In a dark laser scanner, this body carries lens, mirror and focus drive on a rail carriage, reversing at 10 m/s². From the carriage's top centre (x travel, y across, z up, mm) it meets: carriage screws x ±10, y ±12.5; a 15 mm prism mirror on the beam, z 14; an upright 38 mm slide, face y 24, screws z 11 and 41; the focus motor, 20 mm square, axis x 32, screws 16 apart; its sensor, y 24, x 16, z 24 and 31; belt clamp, y 32, x 14, z 4 and 16; an encoder below, y −24.5, x −4 and 12; a cable bracket, y −32, x 26 and 38, z 3.25; and the lens arm's lower stop, z 45.5, stop screw x 16, y 28. The belt pulls 8 N, 41 N if jammed; 250 are built yearly.

Everything on this body must keep its place relative to the beam, and the body must be light. I made it a floor and one wall, milled from a single piece of 6061-T6, so the mirror's seat and the lens slide's face stay square to each other.

The floor is 6.5 mm thick. With half of the 15 mm prism on top, that puts the mirror's middle on the beam at 14 mm. It also leaves room for M3 threads in its edge, where the cable bracket goes.

The wall fills the 8 mm between the slide's face and the belt. The clamp's blind threads enter it and the floor's edge from outside. It rises 39 mm above the floor, enough for the 38 mm slide, and its top edge is the lens arm's lower stop.

The other sides stay open for the beam and for tools. The mass is about (60 × 64 × 6.5 + 60 × 8 × 39) × 0.0027 = 118 g, or 1.2 N at each turn. Black anodising limits stray light.

CAD program (FreeCAD, mm):

```python
"""Head body. z = 0 lies 16 below the carriage's top; x and y start from the carriage's centre."""

import FreeCAD as App
import Part
from FreeCAD import Vector

UP = Vector(0, 0, 1)
DOWN = Vector(0, 0, -1)
FRONT = Vector(0, -1, 0)
BACK = Vector(0, 1, 0)
PITCH = {2: 0.4, 3: 0.5, 4: 0.7, 5: 0.8, 8: 1.25, 12: 1}  # metric coarse threads, and a fine M12 x 1
CLEAR = {2: 2.4, 3: 3.4, 4: 4.5, 5: 5.5, 8: 9}  # their clearance holes


def grid(xs, ys, z=0):
    return [Vector(x, y, z) for x in xs for y in ys]


def about(middle, half):
    return middle - half, middle + half


def square(pitch, z=0):
    return grid(about(0, pitch / 2), about(0, pitch / 2), z)


def shifted(points, x, y, z):
    return [p + Vector(x, y, z) for p in points]


def upright(xs, y, zs):
    return [Vector(x, y, z) for x in xs for z in zs]


def slab(xs, ys, zs):
    """A box between the given faces."""
    size = [max(span) - min(span) for span in (xs, ys, zs)]
    return Part.makeBox(*size, Vector(min(xs), min(ys), min(zs)))


def holes(mouths, d, depth, up=UP, kind="drill", bore=()):
    """Like holes: their mouths, diameter and depth, and the way that their face looks."""
    # kind: drill, tap or blind tap
    # bore: counterbore's diameter and depth
    tools = []
    for mouth in mouths:
        tools.append(Part.makeCylinder(d / 2, depth, mouth, -up))
        if kind == "blind tap":
            tools.append(Part.makeCylinder((d - PITCH[d]) / 2, depth + 2 * PITCH[d], mouth, -up))
        if bore:
            tools.append(Part.makeCylinder(bore[0] / 2, bore[1], mouth, -up))
    return tools


CARRIAGE_H = 16
CARRIAGE_HOLES = (10, 12.5)
SENSOR_SCREWS = (0, 7)
HEAD_X, HEAD_HALF, HEAD_T, HEAD_WALL, HEAD_TOP = (-16, 44), 32, 6.5, 8, 61.5
BELT_Z = 26
CLAMP_X = 14
CLAMP_SCREW = 6
ENCODER_AT = (4, -24.5)
CARRIER_X = (20, 44)
HEAD_Z = CARRIAGE_H + HEAD_T
FOCUS_X = 32
SLIDE_Z = 42
SLIDE_HOLES = 30
FOCUS_SENSOR_AT = (16, 40)
ARM_STOP = (16, 28)
NEMA8_HOLES = 16
HEAD_HOLES = dict(
    carriage=holes(grid(about(0, CARRIAGE_HOLES[0] / 2), about(0, CARRIAGE_HOLES[1] / 2), HEAD_Z), CLEAR[3], HEAD_T)
    if False else holes(grid(about(0, CARRIAGE_HOLES[0]), about(0, CARRIAGE_HOLES[1]), HEAD_Z), CLEAR[3], HEAD_T),
    encoder=holes(grid(about(ENCODER_AT[0], 8), ENCODER_AT[1:], HEAD_Z), CLEAR[3], HEAD_T),
    motor=holes(shifted(square(NEMA8_HOLES), FOCUS_X, 0, CARRIAGE_H), CLEAR[2], HEAD_T, DOWN, bore=(4.2, 2)),
    stop=holes([Vector(*ARM_STOP, HEAD_TOP)], 3, 9, kind="blind tap"),
    sensor=holes(upright(FOCUS_SENSOR_AT[:1], HEAD_HALF, [FOCUS_SENSOR_AT[1] + s for s in SENSOR_SCREWS]), 3, HEAD_WALL, BACK, "tap"),
    slide=holes(upright([0], HEAD_HALF, about(SLIDE_Z, SLIDE_HOLES / 2)), 2, HEAD_WALL, BACK, "tap"),
    clamp=holes(upright([CLAMP_X], HEAD_HALF, about(BELT_Z, CLAMP_SCREW)), 3, 5, BACK, "blind tap"),
    carrier=holes(grid(about(sum(CARRIER_X) / 2, 6), (-HEAD_HALF,), HEAD_Z - HEAD_T / 2), 3, 6, FRONT, "blind tap"),
)

head = slab(HEAD_X, about(0, HEAD_HALF), (CARRIAGE_H, HEAD_Z))
head = head.fuse(slab(HEAD_X, (HEAD_HALF - HEAD_WALL, HEAD_HALF), (HEAD_Z, HEAD_TOP))).removeSplitter()
for tools in HEAD_HOLES.values():
    for tool in tools:
        head = head.cut(tool)

result = head
Part.show(result)
```
